A toy bee's left eye must glow red all over from one 3 mm lamp and look like an insect's compound eye. It sits on a flat seat in the head; take the seat's middle as datum, with x out to the left, y to the tail and z up. The seat's normal is (1, -0.33, 0.3). The lamp lies along x at the datum and stands 1.3 mm proud. The socket's outline runs at least 0.5 mm outside the (y, z) corners (2, 17.5), (-8.5, 13), (-16.5, -5), (-3.5, -17), (10, -13), (15.5, 2) and (12, 10). Two 2.57 mm holes run along x through the seat, at (2, 9) and (-2, -9). Children will handle and drop the toy. 100,000 are needed a year.

The eye has to pass light and take knocks, so it is moulded in clear red PC. Outside it is a cut gem: flat facets rise from the seven-sided foot to six peaks, 5.6 to 10.4 mm above the seat. The foot is at least 0.2 mm smaller all round than the socket.

The inside is the same gem at 87 %, which leaves room for the lamp. The wall is about 1.2 mm at the crown and 1.4 to 2 mm at the sides.

Fourteen studs on the inner face scatter the light and give the pattern of a compound eye, while the outside stays smooth. They leave out the middle, where the lamp stands, and the surroundings of the pegs. Each widens by 20° toward the wall, so it releases from the core.

Two 2.45 mm pegs reach 2.4 mm below the seat and leave 0.12 mm in their holes for glue. Their lines run along x, as the studs' do, so one direction of pull serves both.

CAD program (build123d, mm):

```python
"""Left eye, drawn where it sits in the bee: the brief's datum, the middle of the seat, is at (28.5, -43, 52); the axes run the same way."""

import functools
import math
from build123d import *

SUB = Mode.SUBTRACT
EYE = [(26.5, -41, 69.5), (25, -51.5, 65), (28, -59.5, 47), (35.5, -46.5, 35), (36.5, -33, 39), (35.5, -27.5, 54), (31.5, -31, 62)]
EYE_PEAKS = [(35.5, -49.5, 59.5), (36.5, -52, 49), (39, -45.5, 41.5), (39.5, -34.5, 45), (38.5, -32, 55), (35.5, -40.5, 63)]
EYE_SEAT = Plane((28.5, -43, 52), z_dir=(1, -0.33, 0.3))
EYE_PEGS, EYE_PEG = [(-41, 61), (-45, 43)], 2.45  # y, z and diameter


def oblong(x0, x1, y0, y1):
    return [(x0, y0), (x1, y0), (x1, y1), (x0, y1)]


def grown(points, by):
    """A polygon with every side moved outward."""
    turn = math.copysign(1, sum(a[0] * b[1] - a[1] * b[0] for a, b in zip(points, [*points[1:], points[0]])))
    ways = [Vector(b[1] - a[1], a[0] - b[0]).normalized() * turn for a, b in zip(points, [*points[1:], points[0]])]
    return [tuple(Vector(*p) + (m + n) * (by / (1 + m.dot(n))))[:2] for p, m, n in zip(points, [ways[-1], *ways], ways)]


def skin(rings, ruled=True):
    return Solid.make_loft([Wire.make_polygon(ring) for ring in rings], ruled)


def prism(points, start, end, draft=0.0, plane=Plane.XY):
    """A polygon at its size at start, which opens by the draft toward end."""
    far = grown(points, abs(end - start) * math.tan(math.radians(draft)))
    return skin([[plane.from_local_coords((*p, h)) for p in ring] for ring, h in ((points, start), (far, end))])


def rod(at, d, start, end, draft=0.0, plane=Plane.XY):
    """A boss or core pin of diameter d at start, which opens by the draft toward end."""
    base, length = Plane(plane.from_local_coords((*at, start)), z_dir=plane.z_dir * (end - start)), abs(end - start)
    return Solid.make_cone(d / 2, d / 2 + length * math.tan(math.radians(draft)), length, base) if draft else Solid.make_cylinder(d / 2, length, base)


def beyond_eye_seat(inset=0.0, reach=40):
    return prism(oblong(-60, 60, -60, 60), -inset, reach, plane=EYE_SEAT)


def on_eye_seat(y, z, lift=0.0):
    o, n = EYE_SEAT.origin, EYE_SEAT.z_dir
    return (o.X + (lift - n.Y * (y - o.Y) - n.Z * (z - o.Z)) / n.X, y, z)


@functools.cache
def eye_form(size=1.0):
    """The cut gem of the eye, shrunk about the middle of its seat."""
    foot = [on_eye_seat(y, z, (size - 1) * 3) for y, z in grown([p[1:] for p in EYE], 0.3)]
    centre = EYE_SEAT.origin
    return ConvexPolyhedron([centre + (Vector(p) - centre) * size for p in (*foot, *EYE, *EYE_PEAKS)], mode=Mode.PRIVATE)


_, y, z = EYE_SEAT.origin
with BuildPart() as eye:
    add(eye_form())
    add(eye_form(0.87), mode=SUB)
    # the facets of a compound eye are studs on the inside
    for row in range(-2, 3):
        for column in range(5 - abs(row)):
            spot = (y + 5.4 * (column - (4 - abs(row)) / 2), z + 4.9 * row)
            if math.dist(spot, (y, z)) > 1 and min(math.dist(spot, p) for p in EYE_PEGS) > 4:
                wall = max(v.X for v in (rod(spot, 0.1, 0, 50, plane=Plane.YZ) & eye_form(0.87)).vertices())
                add(rod(spot, 2, wall - 1, wall + 7, 20, Plane.YZ) & eye_form(0.95))
    for spot in EYE_PEGS:
        seat = on_eye_seat(*spot)[0]
        add(rod(spot, EYE_PEG, seat - 2.4, seat + 0.6, plane=Plane.YZ))
        add(rod(spot, EYE_PEG, seat + 0.6, 45, 1, Plane.YZ) - (beyond_eye_seat(-1.5) - eye_form(0.95)))

result = eye.part
```
